This shaft carries one driven wheel of a cleaning robot and turns it; 600 are needed a year. Measured outward from the gearmotor's mounting face, the motor's hollow output (20.03 mm bore, 6 mm keyway) reaches back to -31 mm. Two 6204 bearings lie at 4 to 18 and 44 to 58 mm, and a seal for a 26 mm running surface at 58.6 to 65.6. The wheel hub starts at 70 mm; it is 25 mm long, with a 20 mm keyed bore, and an M12 lock nut with a nylon ring, 14.4 mm high, holds it over a 6 mm washer. Expect 1,250 N at 91 mm, 30 N m at peak, and splashing water.

Bending is greatest at the outer bearing: 1,250 x 40 = 50 N m, or 64 MPa in a 20 mm shaft. The 30 N m adds 19 MPa of shear. C45, turned and zinc plated, carries that easily, so the bores of the neighbours set the diameter.

A 26 mm collar from 58 to 70 mm does three jobs. It stops the outer bearing, gives the seal its running surface, and is the shoulder that the hub is clamped against. At the other end a groove for a 20 mm circlip holds the inner bearing.

The bearing seats are 20.01 mm for a light press. The hub's seat is 24 mm long, 1 mm shorter than the hub, so the nut clamps the hub and not the shaft. Two round-ended keyseats are milled 3.5 mm deep, 24 mm long for the motor and 20 for the wheel.

The lock nut ends at 70 + 25 + 6 + 14.4 = 115.4 mm. The thread is 22 mm long, so the shaft ends at 119 and its full thread at 118, and the nylon ring is fully gripped. An 18 mm thread would be full only to 114, and the wheel could work loose.

A square edge on the collar at the hub would cut the seal's lip as it is pushed over, so the collar has a chamfer there, 3 mm long, down to 23.5 mm. It starts at 67 mm, clear of the seal, which ends at 65.6. It leaves the aluminium hub, whose bore is chamfered to 21 mm, a ring of about 80 mm2 to bear on. So the nut is tightened to 30 N m and no more: that clamps with about 12.5 kN, or 160 MPa on the ring, and the hub yields at about 275.

CAD program (OpenSCAD, mm):

```openscad
// Axle.

$fn = 96;

WHEEL_X = 258;
HUB_L = 25;
DRIVE_X = 188;

SEAT = WHEEL_X - DRIVE_X;  // along the axle from the gearmotor's mounting face, z = 0, to the wheel hub
SEAL_LEAD = [[26, SEAT - 3], [23.5, SEAT], [20, SEAT]];  // the collar's chamfer, which spreads the seal's lip, and the hub's shoulder

// k5 seats for 6204, DIN 471 groove, M12 through the whole lock nut
TURNED = concat(  // corners (diameter, z)
    [
        [18.01, -30], [20.01, -29],
        [20.01, 2.7], [19, 2.7], [19, 4], [20.01, 4],
        [20.01, SEAT - 12], [26, SEAT - 12]
    ],
    SEAL_LEAD,
    [
        [20, SEAT + HUB_L - 1], [9.4, SEAT + HUB_L - 1],
        [9.4, SEAT + HUB_L + 2], [12, SEAT + HUB_L + 2],
        [12, SEAT + HUB_L + 23], [10, SEAT + HUB_L + 24]
    ]
);

KEYSEATS = [[-26, -2], [SEAT + 2, SEAT + 22]];
KEY_W = 6;
KEY_FLOOR = 6.5;
KEYSEAT_W = KEY_W - 0.02;  // P9

module lathe_body(outside) {
    rotate_extrude()
        polygon(concat(
            [for (p = outside) [p[0] / 2, p[1]]],
            [[0, outside[len(outside) - 1][1]], [0, outside[0][1]]]
        ));
}

module keyseat(z0, z1) {
    translate([KEY_FLOOR, 0, 0])
        rotate([90, 0, 90])
            linear_extrude(height = 5)
                hull()
                    for (z = [z0 + KEYSEAT_W / 2, z1 - KEYSEAT_W / 2])
                        translate([0, z])
                            circle(d = KEYSEAT_W);
}

difference() {
    lathe_body(TURNED);
    for (k = KEYSEATS)
        keyseat(k[0], k[1]);
}
```
